We need a seal that parts 275 bar from inlet pressure behind a thrust plate in an oil pump. It also pushes the plate on the gears before pressure builds up.

Origin: groove floor, midway between the shafts, inlet at +X.

- Groove: 4 wide, 2.4 deep. Its low-pressure wall follows 15 mm radii round the shafts at Y ±21, crosses between them at X -1.5 and runs out toward +X at Y ±16, with R7 corners.
- A flat casting lies 0.1 above the plate.
- The groove's ends open at the plate's edge, 23.95 from the shaft axis. The housing bore there has a radius of 24, and the seal must close on it. At the front plate the bore has a 30° lead-in, which on the inlet side starts 0.35 below the casting and widens the radius to 24.2 at the casting.
- A nylon strip, 1.5 wide and 1.2 high, runs along the low-pressure side against the casting, to stop the rubber creeping into the gap.

Mineral oil, -15 to 80 °C. Fill no more than 85% of the groove. Two per pump, 20,000 a year.

Nitrile suits mineral oil over this range, and a moulded part can follow the 3-shaped groove without joints. The section has no undercut, so a simple flat mould makes it.

From groove floor to casting is 2.5 mm. A free height of 2.9 gives 0.4 mm of squeeze, or 14%, enough to seal and press the plate on the gears at rest. The seal is 3 mm wide in the 4 mm groove, which leaves the rubber somewhere to go. With the strip it fills 83% of the space.

Along the low-pressure side I cut a ledge 1.5 wide and 1.4 above the floor. The strip on it would stand at 2.6 mm, 0.1 more than there is room for, so the rubber holds it up against the casting and shuts the gap.

The ends stand 0.2 mm out of the plate's edge. That presses them 0.15 mm into the housing bore, where oil would otherwise pass round them. In the front plate's lead-in they start 0.05 mm short at the casting and touch from 0.1 mm below it. The squeeze and the oil's pressure have to push the rubber into that small corner.

The model, in FreeCAD:

```python
"""Plate seal. At its free height: the casting behind the plate squeezes it by a seventh."""

import math
import FreeCAD as App
import Part
from FreeCAD import Vector

CENTRES = 42
CHAMBER_D = 48
TIP_PLAY = 0.05  # full pressure takes it up on the inlet side, where the tips bed in as the pump is run in and flushed
TIP_D, AXIS_Y = CHAMBER_D - 2 * TIP_PLAY, CENTRES / 2
DRIVE = Vector(0, AXIS_Y, 0)
PLATE_WAIST_R = 6
GROOVE_R = 15
GROOVE_BEND = 7
GROOVE_BRIDGE = 1.5
GROOVE_END_Y = 16  # leaves a tenth or more area behind the plate than the oil in the teeth lifts
BACKUP_W = 1.5
SEAL_W = 3
SEAL_H = 2.9
LEDGE_H = 1.4
SEAL_OVER = 0.2  # the seal's ends stand out of the plate and press on the gear bores


def figure_eight(grow=0):
    """The outline of a thrust plate."""
    reach = TIP_D / 2 + PLATE_WAIST_R
    waist = math.sqrt(reach**2 - AXIS_Y**2)
    r = TIP_D / 2 + grow
    neck = waist - (PLATE_WAIST_R - grow)
    # where the tip circles run into the waist
    x, y = waist * r / reach, AXIS_Y * (1 - r / reach)
    arcs = [
        Part.Arc(Vector(x, y, 0), Vector(0, AXIS_Y + r, 0), Vector(-x, y, 0)),
        Part.Arc(Vector(-x, y, 0), Vector(-neck, 0, 0), Vector(-x, -y, 0)),
        Part.Arc(Vector(-x, -y, 0), Vector(0, -AXIS_Y - r, 0), Vector(x, -y, 0)),
        Part.Arc(Vector(x, -y, 0), Vector(neck, 0, 0), Vector(x, y, 0)),
    ]
    return Part.Face(Part.Wire([arc.toShape() for arc in arcs]))


def bend(centre, radius, start, end):
    """An arc of less than a half turn between two unit directions from its centre."""
    middle = (start + end).normalize()
    return Part.Arc(centre + start * radius, centre + middle * radius, centre + end * radius).toShape()


def suction_zone(grow=0):
    """The part of a plate's back that the 3-shaped seal keeps at inlet pressure."""
    r = GROOVE_R + grow
    bend_r = GROOVE_BEND - grow
    left = -GROOVE_BRIDGE - grow
    right = left + TIP_D
    top = GROOVE_END_Y + grow

    # centres of the bends, at the bridge and at the groove's end
    reach = GROOVE_R + GROOVE_BEND
    bridge_x = -GROOVE_BRIDGE - GROOVE_BEND
    bridge = Vector(bridge_x, AXIS_Y - math.sqrt(reach**2 - bridge_x**2), 0)
    end_y = GROOVE_END_Y + GROOVE_BEND
    end = Vector(math.sqrt(reach**2 - (end_y - AXIS_Y) ** 2), end_y, 0)
    to_bridge = (bridge - DRIVE).normalize()
    to_end = (end - DRIVE).normalize()

    half = [
        bend(bridge, bend_r, Vector(1, 0, 0), to_bridge * -1),
        Part.Arc(DRIVE + to_bridge * r, DRIVE + Vector(0, r, 0), DRIVE + to_end * r).toShape(),
        bend(end, bend_r, to_end * -1, Vector(0, -1, 0)),
        Part.makeLine(Vector(end.x, top, 0), Vector(right, top, 0)),
    ]
    other_half = [edge.mirror(Vector(0, 0, 0), Vector(0, 1, 0)) for edge in reversed(half)]
    right_side = Part.makeLine(Vector(right, top, 0), Vector(right, -top, 0))
    left_side = Part.makeLine(Vector(left, -bridge.y, 0), Vector(left, bridge.y, 0))
    return Part.Face(Part.Wire(half + [right_side] + other_half + [left_side]))


def three(width, height, over=0):
    """A band along the seal groove, from its low-pressure wall outward."""
    up = Vector(0, 0, height)
    band = suction_zone(width).extrude(up).cut(suction_zone().extrude(up))
    return band.common(figure_eight(over).extrude(up))


seal = three(SEAL_W, SEAL_H, SEAL_OVER)
ledge = suction_zone(BACKUP_W).extrude(Vector(0, 0, SEAL_H))
ledge.translate(Vector(0, 0, LEDGE_H))
seal = seal.cut(ledge)

result = seal
Part.show(result)
```
